Please design the clockwise propeller, as seen from above, for a 5-inch quadcopter. It should lift 18 N at 31,500 rpm, for which the motor can give 0.21 N m.

It sits on a flat seat 12.4 mm across. A 5 mm shaft rises 14.3 mm from the seat and is threaded M5 from 5.2 mm upward. A locknut 5.8 mm high, with a flange 11.8 mm across, clamps the hub and must sit square.

The next propeller, of equal size, turns 135 mm away, and the craft's body comes within 67.8 mm of the axis at blade height. Blades strike branches and grass. Our moulding shop cannot fill hard plastic thinner than 1 mm. We use 6,000 a year, plus spares.

Blades that hit branches should bend before they break, so I mould them in polycarbonate. The radius is 64.8 mm, which leaves 5.4 mm to the next disc and 3 mm to the body.

There are three blades, about 2.4 mm thick at the hub and 1.1 mm at the tip. Through the middle half of the chord they stay at least 1.1 mm thick, because a thinner blade would not fill. Toward the trailing edge they thin to about 0.8 mm before the last 0.6 mm, and that edge has to be proved in the mould. The thick section may cost up to a fifth of the thrust, so the 18 N has to be tested. Roots blend into the hub with a 1.2 mm radius.

The hub is 7 mm high: the nut then starts above the beginning of the thread, and 1.5 mm of shaft shows on top. Six cores from below thin the hub for moulding. The gate stands in a pocket 0.5 mm deep, 4.5 mm from the axis, so its stub cannot tilt the nut.

The model, in CadQuery:

```python
"""Propeller CW."""

from math import radians, tan
import cadquery as cq

BLADES, PROP_HUB_D, PROP_HUB_H, PROP_BORE = 3, 13.2, 7, 5.1
PROP_R, BLADE_STEP, TIP_CORNER_R = 64.8, 6, 3
BLADE_SECTIONS = [(3.7, 5, -3.6, 1.4, 2.6), (5.7, 6, -4.8, 0.8, 2.2), (6.9, 6.6, -5.6, 0.6, 1.8), (7.2, 6.5, -5.8, 0.7, 1.6),
                  (7, 6.1, -5.6, 0.9, 1.5), (6.5, 5.6, -5.2, 1.2, 1.3), (5.8, 5, -4.8, 1.5, 1.2), (5, 4.4, -4.5, 1.7, 1.2),
                  (4.2, 3.9, -4.2, 1.8, 1.1), (3.3, 3.5, -4, 1.8, 1.1), (2, 3.1, -3.8, 1.8, 1.1)]
BLADE = [(PROP_R - (len(BLADE_SECTIONS) - k) * BLADE_STEP, *row) for k, row in enumerate(BLADE_SECTIONS, 1)]
AEROFOIL = [(0.07, 0.7), (0.25, 0.98), (0.5, 0.94), (0.75, 0.8)]  # share of the chord from the nose, share of the thickness
LEAST_BLADE, BLADE_TAIL = 1.1, (0.6, 0.8)
CAMBER, ROOT_BLEND_R = 0.04, 1.2
HUB_CORE_R, HUB_CORE_D, HUB_CORE_DEPTH = 4.6, 1.8, 4.5  # cored from below
GATE_R, GATE_POCKET = 4.5, (2.4, 2, 0.5)  # mouth, floor, depth: the gate's vestige stays below the nut's flange
DRAFT, PIN_DRAFT = 1, 0.6


def pin_hole(diameter, z0, z1):
    """What a mould's pin leaves: the diameter at z0, and wider toward z1."""
    way, height = (0, 0, 1 if z1 > z0 else -1), abs(z1 - z0)
    return cq.Solid.makeCone(diameter / 2, diameter / 2 + height * tan(radians(PIN_DRAFT)), height, cq.Vector(0, 0, z0), cq.Vector(*way))


def camber_point(row, hand, share):
    """The point of a section's camber line at a share of the chord from its nose."""
    radius, lead_y, lead_z, trail_y, trail_z, _ = row
    lead, trail = cq.Vector(radius, hand * lead_y, lead_z), cq.Vector(radius, hand * trail_y, trail_z)
    return lead + (trail - lead) * share + cq.Vector(0, 0, 4 * CAMBER * share * (1 - share) * (lead - trail).Length)


def blade_section(row, hand):
    chord = camber_point(row, hand, 0) - camber_point(row, hand, 1)
    half = cq.Vector(hand, 0, 0).cross(chord.normalized()) * 0.5
    nose, *body = [(share, thick * row[-1]) for share, thick in AEROFOIL]
    back = [nose, *((share, max(thick, LEAST_BLADE)) for share, thick in body), (1 - BLADE_TAIL[0] / chord.Length, max(BLADE_TAIL[1], 0.55 * row[-1]))]
    around = [(0, 0), *back, (1, 0), *((share, -thick) for share, thick in reversed(back))]
    points = [camber_point(row, hand, share) + half * thick for share, thick in around]
    return cq.Wire.assembleEdges([cq.Edge.makeSpline(points, periodic=True, parameters=list(range(len(points) + 1)))])


def gate_pocket():
    mouth, floor, depth = GATE_POCKET
    return cq.Solid.makeCone(mouth / 2, floor / 2, depth, cq.Vector(GATE_R, 0, PROP_HUB_H), cq.Vector(0, 0, -1))


hand = -1

tip_lead, tip_trail, taper = BLADE[-1][1], BLADE[-1][3], PROP_HUB_H * tan(radians(DRAFT))
plan = [(0, -20, 0), (PROP_R - 4, tip_trail - 4, 0), (PROP_R - 0.1, tip_trail + 0.5, 1), (PROP_R - 0.6, tip_lead - 1.5, TIP_CORNER_R),
        (PROP_R - 9, tip_lead + 6, 0), (0, 20, 0)]
outline = cq.Workplane("XY").polyline([(x, hand * y) for x, y, _ in plan]).close().extrude(2 * PROP_HUB_H)
for x, y, radius in plan:
    if radius:
        outline = outline.edges(cq.selectors.NearestToPointSelector((x, hand * y, PROP_HUB_H))).fillet(radius)

blade = cq.Workplane(obj=cq.Solid.makeLoft([blade_section(row, hand) for row in BLADE]))
blade = blade.intersect(outline)  # rounds the tip

# the hub, overlong so that the root blends can run out at its faces
hub = cq.Solid.makeCone(PROP_HUB_D / 2 + taper / 2, PROP_HUB_D / 2 - 1.5 * taper, 2 * PROP_HUB_H, cq.Vector(0, 0, -PROP_HUB_H / 2))
prop = cq.Workplane(obj=hub).rotate((0, 0, 0), (0, 0, 1), 180 / BLADES)
for k in range(BLADES):
    prop = prop.union(blade.rotate((0, 0, 0), (0, 0, 1), k * 360 / BLADES))
prop = prop.edges("%BSPLINE").filter(lambda root: root.positionAt(0.5).Length < PROP_HUB_D).fillet(ROOT_BLEND_R)
prop = prop.intersect(cq.Workplane("XY").circle(PROP_R + 1).extrude(PROP_HUB_H))

core = cq.Solid.makeCone(HUB_CORE_D / 2, HUB_CORE_D / 2 - 0.1, HUB_CORE_DEPTH)
cores = cq.Workplane("XY").polarArray(HUB_CORE_R, 30, 360, 2 * BLADES).eachpoint(lambda loc: core.moved(loc), True)
prop = (
    prop.cut(cq.Workplane(obj=pin_hole(PROP_BORE, PROP_HUB_H, 0)))
    .cut(cores)
    .cut(cq.Workplane(obj=gate_pocket()))
)

result = prop
```
